In a robot's forearm joint, motor and encoder leads run along the axis through a fast hollow shaft. This part keeps them off that shaft. It turns with the forearm, ±180° at up to 430°/s.

Distances run rearward from the shoulder in the forearm's flange:

- 0 to 12 mm: seat in the flange, bore 24.84 mm. In front of the shoulder the bore is 22 mm, and guides the leads.
- 13 to 77.5 mm: reducer input, bore 36 mm.
- 77.5 to 355 mm: hollow shaft, bore 28 mm, turning at up to 3,600 rpm.
- 356 to 367 mm: fixed plastic bush, bore 25.3 mm, in which the rear end runs. At 367 mm it steps in to 22 mm and guides the leads.
- Five leads of 3.5 to 6 mm lie inside: an earth lead, and for each of two motors a lead of 6 mm and one of 4 mm, which end in a plug up to 20 mm across. They are drawn through from the rear, one motor's after the other's.
- It carries only its own weight and the leads'.
- 400 a year.

The space is a thin ring: a plug of 20 mm must pass inside, and a shaft of 28 mm bore spins outside. A tube of 25 mm with a 1 mm wall leaves a 23 mm bore and 1.5 mm of air all round to the shaft.

Only the first motor's plug passes, though. Beside that motor's 6 mm lead the second plug takes up to 26 mm, 4 mm more than the 22 mm bores at the tube's ends, and the tube has no room to grow. So the leads' designer is asked to order the second motor's leads with their contacts crimped on and the plug's housing loose, and the housing is fitted in the forearm once they are through. Bundled for drawing through, the contacts may take up to 16 mm, which is what the first motor's 6 mm lead leaves of the 22 mm. The earth lead goes through last, since the first plug wouldn't pass beside its 3.5 mm either.

Stainless steel 304 keeps so thin a wall stiff over the long span, and its running end needs no coating that the bush would wear off.

The tube is sawn to 366 mm. With its front end on the flange's shoulder, the rear end runs 10 mm deep in the bush and stops 1 mm short of the step. Both neighbours narrow to 22 mm beyond the tube, so the leads don't touch its ends and these need no flare.

The front 12 mm is ground to 24.8 mm. That leaves 0.04 mm on the diameter in the flange for retaining compound, and needs no thread or screw in the thin wall. After grinding the tube is passivated.

The model, in build123d:

```python
"""J4 guard tube. z runs forward from its rear end, so the flange's shoulder is at z = 366.

ELBOW_REAR, TUBE4_REAR and COLLAR_X are places forward of the elbow joint's axis.
"""

from build123d import *

ELBOW_REAR = 10
CASE_DEPTH = 40
TUBE4_D = 25
TUBE4_REAR = ELBOW_REAR - CASE_DEPTH - 3
COLLAR_X = 333
TUBE4_L, TUBE4_SEAT, TUBE4_SEAT_L = COLLAR_X - TUBE4_REAR, 24.8, 12

with BuildPart() as tube:
    with BuildSketch():
        Circle(TUBE4_D / 2)
        Circle(TUBE4_D / 2 - 1, mode=Mode.SUBTRACT)
    extrude(amount=TUBE4_L)
    with BuildSketch(Plane.XY.offset(TUBE4_L)):
        Circle(TUBE4_D)
        Circle(TUBE4_SEAT / 2, mode=Mode.SUBTRACT)
    extrude(amount=-TUBE4_SEAT_L, mode=Mode.SUBTRACT)

result = tube.part
```
